We need the propeller for the pump of a pool robot: one each, 15,000 a year. It lifts at least 14 m³/h of pool water through a filter and out at the top. Heights are from its lower face.

- Duct: 66 mm bore.
- Grille above: at 19.5 mm, and it may sink 0.5 mm under suction. Its middle is hollow, 15 mm across.
- Pump head below: ends 1.2 mm under the propeller.
- Motor shaft: 8 mm with a flat, 7 mm across it. It ends at 13.5 mm and has an M4 thread in its end.
- Motor: 2,800 rpm at 0.25 N m, with peaks of 0.5 N m, turning anticlockwise seen from above.
- Some sand and hair pass the filter.

At 2,800 rpm a pitch of 56 mm moves water at 2.6 m/s. Through the ring between a 14 mm hub and 63 mm tips that is 28 m³/h without slip. I need half of it, which leaves room for the filter's resistance; the true flow has to be tested.

The tips clear the duct by 1.5 mm, so fine sand does not jam them. Each of the three blades sweeps 84°, and together they cover 252°. They never overlap seen from above, so a plain two-part mould can form them, parted along the middle of each blade. They are 2.4 mm thick, measured along the axis.

Glass-filled PP is stiff enough to hold the tips off the duct and does not corrode. The bore has a flat that takes the torque. A web above it, with a 4.3 mm hole, lets an M4 screw clamp the hub to the shaft.

The part in build123d (millimetres):

```python
"""Propeller."""

import math
from build123d import *

CORE_DRAFT = 0.7
MOTOR_SHAFT = 8
MOTOR_FLAT = 7
PUMP_Z = 151
PUMP_SHAFT_L = 28
PROPELLER_Z, PROPELLER_D, PROPELLER_H, PROPELLER_HUB, BLADES, BLADE_SWEEP, BLADE_PITCH, BLADE_T = 165.5, 63, 17.5, 14, 3, 84, 56, 2.4
X = Vector(1, 0, 0)
Z = Vector(0, 0, 1)
CUT = Mode.SUBTRACT


def tan(degrees):
    return math.tan(math.radians(degrees))


def polar(r, degrees, z=0.0):
    return Vector(r * math.cos(math.radians(degrees)), r * math.sin(math.radians(degrees)), z)


def rod(at, way, d, length, draft=0.0):
    """A round boss or core pin, d across at its root, that narrows along its way by the draft."""
    plane = Plane(at, z_dir=way)
    if draft:
        return Solid.make_cone(d / 2, d / 2 - length * tan(draft), length, plane)
    return Solid.make_cylinder(d / 2, length, plane)


def pad(at, way, w, h, length, r=0.0, draft=0.0, across=X):
    """A rectangular boss, rib or pocket with round corners, that narrows along its way; w lies along across."""
    with BuildPart() as block:
        with BuildSketch(Plane(at, x_dir=across, z_dir=way)):
            if r >= h / 2:
                SlotOverall(w, h)
            elif r:
                RectangleRounded(w, h, r)
            else:
                Rectangle(w, h)
        extrude(amount=length, taper=draft)
    return block.part.solid()


def blade_sweep(inner, outer, low, high, start=0.0, stop=BLADE_SWEEP):
    """A left-handed helical band between two radii, from low to high about the blade's middle: turned anticlockwise, seen from above, it lifts the water."""
    sections = []
    for k in range(7):
        a = start + (stop - start) * k / 6
        z = PROPELLER_H / 2 - (a - BLADE_SWEEP / 2) * BLADE_PITCH / 360
        sections.append(Wire.make_polygon([polar(inner, a, z + low), polar(outer, a, z + low), polar(outer, a, z + high), polar(inner, a, z + high)]))
    return Solid.make_loft(sections)


with BuildPart() as blade:
    add(blade_sweep(PROPELLER_HUB / 2 - 1.5, PROPELLER_D / 2, -BLADE_T / 2, BLADE_T / 2))
    add(blade_sweep(PROPELLER_HUB / 2 - 1.5, PROPELLER_HUB, -PROPELLER_H, 0) & rod((0, 0, 0), Z, PROPELLER_HUB + 0.4, PROPELLER_H, -CORE_DRAFT))  # under a blade the hub's draft runs downward
with BuildPart() as propeller:
    add(rod((0, 0, 0), Z, PROPELLER_HUB, PROPELLER_H, CORE_DRAFT))
    with PolarLocations(0, BLADES):
        add(blade.part)
    deep = PUMP_Z + PUMP_SHAFT_L - PROPELLER_Z
    slack = deep * tan(CORE_DRAFT) + 0.02
    add(rod((0, 0, 0), Z, MOTOR_SHAFT + 2 * slack, deep, CORE_DRAFT) - pad((MOTOR_FLAT + slack, 0, 0), Z, MOTOR_SHAFT, 20, deep, 0, -CORE_DRAFT), mode=CUT)
    add(rod((0, 0, deep), Z, 4.3, PROPELLER_H - deep), mode=CUT)

result = propeller.part
```
